In a robot's elbow, a belt pulley drives a hollow reducer from above while cables pass through the middle. The part between them is wanted. Heights are in mm above the lower end of the flat on the reducer's input.

- The input stub is 36 mm in diameter and ends at 12, with a 6 mm key on one side and a flat 12 long opposite. Below the flat it runs on without a step to the reducer's fixed ring, at -5.
- A 6809 bearing (45 × 58 × 7) sits from 94 to 101. Its outer ring can slide in the housing.
- The pulley has a recess 45 in diameter and 3 deep, whose floor is at 113. Four M4 screws on a 37.5 circle come from above.
- A cable sleeve of 25 outside passes through the whole length.
- Room: 84 in diameter below the bearing, 52 above it.
- Torque up to 3.6 N m, speed up to about 4,600 rpm, reversing constantly. No play at the key.
- 400 a year.

Cables set the inside and the bearing sets the outside. A 30 mm bore leaves 2.5 mm round the 25 mm sleeve, and the bearing's journal is 45 mm. Torque is only 3.6 N m, so the wall follows from threads and seats, not from strength. I turn it from C45 tube and grind the journal, because it runs at 4,600 rpm.

The foot is bored 36 mm for the stub and 49 mm outside. Its 6.5 mm wall is slotted for the key, and takes an M5 set screw on the opposite side that bears on the flat and removes the play. The stub has no step for the foot to land on, so the floor of the bore lands on the stub's end. The bore is therefore 12 mm deep: with 0.5 mm of room over the stub, the tube would drop by that much and carry the pulley at 112.5 instead of 113.

Between foot and bearing the tube is 38 mm, a 4 mm wall, which saves inertia. A 47.5 mm shoulder carries the bearing. At the top the wall is 7.5 mm, enough for four M4 threads, and the end centres the pulley in its recess.

The part in FreeCAD (millimetres):

```python
"""Drive tube. A slot in its foot takes the key of the reducer's input; the set screw opposite takes up the play.
The foot is at z = -40 here, so z is the brief's height less 40."""

import math
import FreeCAD as App
import Part
from FreeCAD import Vector

X, Z = Vector(1, 0, 0), Vector(0, 0, 1)
PITCH = {4: 0.7, 5: 0.8}
BEARING = {6809: (45, 58, 7)}  # ISO 15
SLIP = 0.04
LEAD_IN = 0.5
DRILL_POINT = 140
JOURNAL_GRIP = 0.008


def polar(r, angle):
    return r * math.cos(math.radians(angle)), r * math.sin(math.radians(angle))


def ring(count, pcd):
    return [polar(pcd / 2, 180 / count + 360 * k / count) for k in range(count)]


WAVE_4_SHAFT, WAVE_4_SHAFT_Z, WAVE_4_KEY = 36, -42, 6
WAVE_4_SEAT = -70
BARREL_ROOM = (84, -44, 54)  # d, from, to
BELT_W = 9
PULLEY_FACE, PULLEY_RIM = 11, (4, 1.5)
PULLEY_36_BORE, PULLEY_36_HUB_L, PULLEY_36_SEAT = 30, 6, (BEARING[6809][0], 3)
BELT_4_FROM = 78.5
DRIVE_TUBE_SEAT, DRIVE_TUBE_PCD = 16, 37.5


def turned(profile):
    """Revolves a profile of (r, z) about the z axis."""
    points = [Vector(-r, 0, z) for r, z in profile]
    face = Part.Face(Part.makePolygon(points + points[:1]))
    return face.revolve(Vector(0, 0, 0), Z, 360)


def stepped(*steps):
    """The (r, z) line of diameters (d, from, to) that follow each other, with a lead-in at both ends."""
    line = [p for d, a, b in steps for p in ((d / 2, a), (d / 2, b))]
    (r0, z0), (r1, z1) = line[0], line[-1]
    return [(r0 - LEAD_IN, z0), (r0, z0 + LEAD_IN), *line[1:-1], (r1, z1 - LEAD_IN), (r1 - LEAD_IN, z1)]


def hollow(*steps):
    """The same for a bore."""
    line = stepped(*steps)
    return [(line[1][0] + LEAD_IN, line[0][1]), *line[1:-1], (line[-2][0] + LEAD_IN, line[-1][1])]


def tapped(d, depth):
    """The cutter of a blind tapped hole that goes down from z = 0."""
    r, drill_r = d / 2, (d - PITCH[d]) / 2
    drill_depth = depth + 2 * PITCH[d]
    point = drill_r / math.tan(math.radians(DRILL_POINT / 2))
    return turned([(0, 0.01), (r, 0.01), (r, -depth), (drill_r, -depth), (drill_r, -drill_depth), (0, -drill_depth - point)])


DRIVE_TUBE_FLOOR = WAVE_4_SEAT - WAVE_4_SHAFT_Z  # the floor lands on the end of the reducer's input
DRIVE_TUBE_FOOT = DRIVE_TUBE_FLOOR - DRIVE_TUBE_SEAT + 4
TOP_BEARING = BARREL_ROOM[2]
TUBE_PULLEY_Z = BELT_4_FROM - (PULLEY_FACE - BELT_W) / 2 - (PULLEY_36_HUB_L + PULLEY_RIM[1])
DRIVE_TUBE_TOP = TUBE_PULLEY_Z + PULLEY_36_SEAT[1]

outside = stepped(
    (49, DRIVE_TUBE_FOOT, DRIVE_TUBE_FOOT + DRIVE_TUBE_SEAT),
    (38, DRIVE_TUBE_FOOT + DRIVE_TUBE_SEAT, TOP_BEARING - 4),
    (47.5, TOP_BEARING - 4, TOP_BEARING),
    (BEARING[6809][0] + JOURNAL_GRIP, TOP_BEARING, TOP_BEARING + 8),
    (PULLEY_36_SEAT[0] - SLIP, TOP_BEARING + 8, DRIVE_TUBE_TOP),
)
inside = hollow(
    (WAVE_4_SHAFT, DRIVE_TUBE_FOOT, DRIVE_TUBE_FLOOR),
    (PULLEY_36_BORE, DRIVE_TUBE_FLOOR, DRIVE_TUBE_TOP),
)
tube = turned([*outside, *reversed(inside)])

# set screw M5, through the wall
set_screw = Part.makeCylinder(5 / 2, 7.51, Vector(outside[1][0] + 0.01, 0, DRIVE_TUBE_FOOT + 6), -X)

# M4 taps for the pulley
pulley_tap = tapped(4, 11)
pulley_taps = [pulley_tap.translated(Vector(x, y, DRIVE_TUBE_TOP)) for x, y in ring(4, DRIVE_TUBE_PCD)]

# key slot
slot = Part.makeBox(30, WAVE_4_KEY, DRIVE_TUBE_FLOOR - DRIVE_TUBE_FOOT, Vector(-30, -WAVE_4_KEY / 2, DRIVE_TUBE_FOOT))

result = tube.cut([set_screw, *pulley_taps, slot]).removeSplitter()
Part.show(result)
```
